- Job: take the drive round a right angle at a robot's wrist, into a gear unit. Ratio 1:1.
- Datum: the point where the two axes cross.
- Mate: a straight-toothed mitre gear, module 3, 24 teeth, 12 mm face. Our shop cannot cut spiral teeth.
- Input shaft of the gear unit: a shoulder 48 mm from the datum, then an outer spline, module 1, 15 teeth, ending at 30.5 mm, with an M6 thread in its end.
- A shim of 1.3 to 1.7 mm goes against the shoulder to set the backlash.
- The gear enters on its shaft through a Ø78 bore.
- Up to 40 N m either way, about 2,330 rpm, in grease.
- Make 1,500 a year.

The mate fixes module 3 and 24 teeth on a 45° cone. Full tips would reach Ø76.2, so the blank is turned to Ø75 and passes the Ø78 bore with 1.5 mm all round.

Peak torque puts 40 / 0.0318 = 1,260 N on the middle of the teeth. They are milled straight in 16MnCr5 and case-hardened.

A Ø32 hub ends 46.5 mm from the crossing point, which leaves 1.5 mm for a middle shim. The broached spline runs right through. The front face stands at 30 mm, half a millimetre beyond the shaft's end, so a wide Ø18 washer under the M6 screw clamps the gear and not the shaft. A plain M6 washer is Ø12 and would drop into the Ø13 spline bore. Bonding on the spline removes its play.

The part in build123d (millimetres):

```python
"""B mitre gear."""

import math
from collections import namedtuple
from build123d import *

BEARING_GRIP, BEARING_PLAY = 0.012, 0.025  # one ring of each bearing is pressed (k5, N7), the other slides (f6, H7)
LAND_STEP = 0.2  # a seal runs on a land this much under the journal, so that the bearing passes over it
LEAD = 0.5  # lead-in chamfer
BACKLASH = 0.02  # modules, taken off each tooth
SPLINE_PLAY = 0.01  # added to each gap of an inner spline


def evenly(count):
    return [(k + 0.5) * 360 / count for k in range(count)]


def sin(angle):
    return math.sin(math.radians(angle))


def cos(angle):
    return math.cos(math.radians(angle))


def tan(angle):
    return math.tan(math.radians(angle))


Gear = namedtuple("Gear", "module teeth width thinned", defaults=[BACKLASH])
B_MITRE, T_MITRE = Gear(3, 24, 12), Gear(3, 16, 10)
SPLINE, STUB_SPLINE = {"R": Gear(1, 43, 30), "B": Gear(1, 30, 18), "T": Gear(1, 18, 14)}, Gear(1, 15, 13)
SHIM = 1.5  # behind one gear of each mitre pair; it is picked to set the backlash


def spline_bore(gear):
    return gear.module * (gear.teeth - 2)


MITRE_BLANK = {B_MITRE: (30, 41, 75, 100), T_MITRE: (18.5, 28, 50, 44)}
BEARING = {"6014": (70, 110, 20), "6011": (55, 90, 18), "6908": (40, 62, 12), "6911": (55, 80, 13), "6006": (30, 55, 13), "6004": (20, 42, 12), "6905": (25, 42, 9), "6805": (25, 37, 7), "6902": (15, 28, 7), "22208": (40, 80, 23)}
TIGHT_OUTSIDE = ("6902", "22208")
SEAL = {"R hub seal": (70, 90, 10), "B hub seal": (40, 52, 7), "T hub seal": (25, 33, 4), "Trunnion seal": (58, 80, 8), "Eye seal": (50, 68, 8)}
HUB_CAP = (22, 4)
NEEDLE = (25, 33, 16)  # NK 25/16; it is pressed into the B mitre pinion and runs on the hardened hub of the T mitre pinion
NEEDLE_RACE, NEEDLE_SEAT = NEEDLE[0] - BEARING_PLAY, NEEDLE[1] - BEARING_GRIP
PINION_SPACER = (40.2, 46, 20)  # holds the two bearings of the B mitre pinion apart


def journal(bearing):
    return BEARING[bearing][0] + (-BEARING_PLAY if bearing in TIGHT_OUTSIDE else BEARING_GRIP)


def housing(bearing):
    return BEARING[bearing][1] + (-BEARING_GRIP if bearing in TIGHT_OUTSIDE else BEARING_PLAY)


def seal_land(axis):
    return SEAL[f"{axis} hub seal"][0] - LAND_STEP


def outline(points, at=Plane.XY):
    """A closed outline through (u, v) or (u, v, corner radius)."""
    with BuildSketch() as sketch:
        turning = sum(a[0] * b[1] - a[1] * b[0] for a, b in zip(points, [*points[1:], points[0]]))
        Polygon(*[p[:2] for p in (points if turning > 0 else points[::-1])], align=None)
        for u, v, radius in (p for p in points if len(p) > 2):
            fillet(sketch.vertices().sort_by_distance((u, v, 0))[0], radius)
    return at * sketch.sketch


def stepped(outside, inside=(), start=0):
    """The half section of a turned piece from (diameter, end) steps, with a lead-in on each convex edge over 14 mm diameter that has room for it."""
    def wall(steps):
        return [(d / 2, z) for (d, end), begin in zip(steps, [start, *(s[1] for s in steps)]) for z in (begin, end)]

    points, section = wall(outside) + wall(inside or [(0, outside[-1][1])])[::-1], []
    for a, b, c in zip([points[-1], *points], points, [*points[1:], points[0]]):
        before, after = Vector(b) - Vector(a), Vector(c) - Vector(b)
        if b[0] > 7 and before.cross(after).Z > 0 and min(before.length, after.length) > 2.2 * LEAD:
            section += [tuple(Vector(b) + way.normalized() * LEAD)[:2] for way in (-before, after)]
        else:
            section.append(b)
    return section


def half_tooth(module, teeth, r, backlash):
    """Half the angle of a 20 degree involute tooth at radius r."""
    def involute(angle):
        return math.degrees(tan(angle)) - angle

    base = module * teeth / 2 * cos(20)
    return (90 - math.degrees(backlash)) / teeth + involute(20) - involute(math.degrees(math.acos(min(base / r, 1))))


def spline_outline(gear):
    """The section of the broach for an inner spline."""
    pitch_r = gear.module * gear.teeth / 2
    flank = [(r, half_tooth(gear.module, gear.teeth, r, -play)) for k, play in ((-1.15, 0.5), *((k, SPLINE_PLAY) for k in (-0.3, 0.15, 0.6, 1.15))) for r in [pitch_r + gear.module * k]]
    tooth = [(r, -a) for r, a in flank] + flank[::-1]
    return [(r * cos(a + k * 360 / gear.teeth), r * sin(a + k * 360 / gear.teeth)) for k in range(gear.teeth) for r, a in tooth]


def cut_spline_bore(gear, z0, z1):
    extrude(outline(spline_outline(gear), Plane.XY.offset(z0)), z1 - z0, mode=Mode.SUBTRACT)


def mitre_gap(gear):
    """Half a gap on the back cone, as (across, height over the pitch line): root, then three points of the flank."""
    teeth = gear.teeth / cos(45)
    pitch_r = gear.module * teeth / 2
    flank = [(r * sin(a), r * cos(a) - pitch_r) for r in (pitch_r, pitch_r + 1.2 * gear.module) for a in [180 / teeth - half_tooth(gear.module, teeth, r, gear.thinned)]]
    return [(0, -1.3 * gear.module), (flank[0][0] - 0.24 * gear.module, -gear.module), *flank]


def mitre_section(gear, hub, inside):
    """The half section of a mitre gear whose apex is the origin; it lies along +z."""
    front, back, outside, _ = MITRE_BLANK[gear]
    pitch_r, rise = gear.module * gear.teeth / 2, gear.module * cos(45)
    toe = 1 - gear.width * cos(45) / pitch_r
    tip, root = (pitch_r + rise, pitch_r - rise), 2 * pitch_r * toe - front
    rim = [(root, front), (tip[0] * toe, tip[1] * toe), (outside / 2, tip[1] * outside / 2 / tip[0]), (outside / 2, 2 * pitch_r - outside / 2), (2 * pitch_r - back, back)]
    rest = stepped([(outside, back), *hub], inside, front)
    return rim + [p for p in rest if p[0] < outside / 2 - 2 * LEAD]


def cut_mitre_teeth(gear):
    pitch_r = gear.module * gear.teeth / 2
    sections = []
    for share in (0.55, 1.1):
        root, *flank = [(u * share, v * share) for u, v in mitre_gap(gear)]
        other = [(-u, v) for u, v in flank]
        with BuildSketch(Plane((pitch_r * share, 0, pitch_r * share), x_dir=(0, -1, 0), z_dir=(1, 0, 1))) as section:
            with BuildLine():
                ThreePointArc(*flank)
                Line(flank[-1], other[-1])
                ThreePointArc(*other)
                ThreePointArc(other[0], root, flank[0])
            make_face()
        sections.append(section.sketch)
    gap = loft(sections, ruled=True, mode=Mode.PRIVATE)
    add([Rot(0, 0, a) * gap for a in evenly(gear.teeth)], mode=Mode.SUBTRACT)


PINION_BEARING_X = 47
PINION_SPACER_X = PINION_BEARING_X + BEARING["6908"][2]
PINION_SEAL_X = PINION_SPACER_X + PINION_SPACER[2] + BEARING["6908"][2] + 1
T_PINION_HUB = 70
Mitre = namedtuple("Mitre", "gear spline spline_from section")
B_GEAR_HUB, T_HUB = 48, MITRE_BLANK[T_MITRE][3]
T_BEARING_X, T_SEAL_X = MITRE_BLANK[B_MITRE][0], T_PINION_HUB - 1 - SEAL["T hub seal"][2]
T_BEARING_END, NEEDLE_END, T_SEAL_END = T_BEARING_X + BEARING["6905"][2], T_SEAL_X - 1, T_SEAL_X + SEAL["T hub seal"][2]
B_PINION_HUB = [(52, 44), (PINION_SPACER[1], PINION_BEARING_X), (journal("6908"), PINION_SEAL_X - 1), (seal_land("B"), MITRE_BLANK[B_MITRE][3])]
MITRE = {
    "B pinion": Mitre(B_MITRE, SPLINE["B"], T_SEAL_END, mitre_section(B_MITRE, B_PINION_HUB, [(housing("6905"), T_BEARING_END), (NEEDLE_SEAT, T_SEAL_END), (spline_bore(SPLINE["B"]), MITRE_BLANK[B_MITRE][3])])),
    "B gear": Mitre(B_MITRE, STUB_SPLINE, MITRE_BLANK[B_MITRE][0], mitre_section(B_MITRE, [(32, B_GEAR_HUB - SHIM)], [(spline_bore(STUB_SPLINE), B_GEAR_HUB - SHIM)])),
    "T pinion": Mitre(T_MITRE, SPLINE["T"], 23, mitre_section(T_MITRE, [(28, T_BEARING_X), (journal("6905"), T_BEARING_END), (NEEDLE_RACE, NEEDLE_END), (seal_land("T"), T_PINION_HUB)], [(HUB_CAP[0], 23), (spline_bore(SPLINE["T"]), T_PINION_HUB)])),
    "T gear": Mitre(T_MITRE, STUB_SPLINE, MITRE_BLANK[T_MITRE][0], mitre_section(T_MITRE, [(25, T_HUB - SHIM)], [(spline_bore(STUB_SPLINE), T_HUB - SHIM)])),
}
plan = MITRE["B gear"]

with BuildPart() as gear:
    revolve(outline(plan.section, Plane.XZ), Axis.Z)
    cut_mitre_teeth(plan.gear)
    cut_spline_bore(plan.spline, plan.spline_from, max(z for _, z in plan.section))

result = gear.part
```
